Racks of up to 1,000 kg stand by their own weight on a robot's flat aluminium load plate and must not slide when it brakes at 0.8 m/s² or turns. The plate measures 726 x 900 mm, with its corners cut off by 114 mm and rounded to 30 mm, and has a 340 mm opening in the middle for a camera; 28 countersunk screws with heads 17.9 mm across lie flush in it on a 510 mm circle, the first one 6.4° off the axis, and must stay within reach of a key. The hall is dry with some oil from machines, every millimetre of height is taken from the clearance under the rack, and 300 are needed a year.

Braking asks for a friction of only 0.8 / 9.81 = 0.08, but bare metal on painted steel can become slippery with oil. Nitrile rubber grips well and withstands oil, so I cut the facing from NBR sheet.

It is 2 mm thick, to spend little height. Spread over about 0.53 m², the rack's 9.8 kN presses with 0.02 MPa, so a thin sheet is not squeezed out. A rack that stands on narrow rails presses harder there, and those lines will wear first.

The outline and the 340 mm opening match the plate, so that no bare metal touches the rack. The 28 holes are 19 mm, about 0.5 mm clear round each screw head, so the plate can be unscrewed without peeling off the rubber. A flat shape with plain holes needs cutting only, not a mould.

CAD program (CadQuery, mm):

```python
"""Plate facing."""

import cadquery as cq

PLATE_SIZE, PLATE_CUT, PLATE_R, PLATE_OPENING = (726, 900), 114, 30, 340
FACING_T = 2
PLATE_PCD, PLATE_SCREWS, FACING_HOLE = 510, 28, 19

facing_sheet = (
    cq.Workplane("XY")
    .box(*PLATE_SIZE, FACING_T, centered=(True, True, False))
    .edges("|Z")
    .chamfer(PLATE_CUT)
    .edges("|Z")
    .fillet(PLATE_R)
    .faces(">Z")
    .workplane(origin=(0, 0, FACING_T))
    .hole(PLATE_OPENING)
    .polarArray(PLATE_PCD / 2, 180 / PLATE_SCREWS, 360, PLATE_SCREWS)
    .hole(FACING_HOLE)
)

result = facing_sheet
```
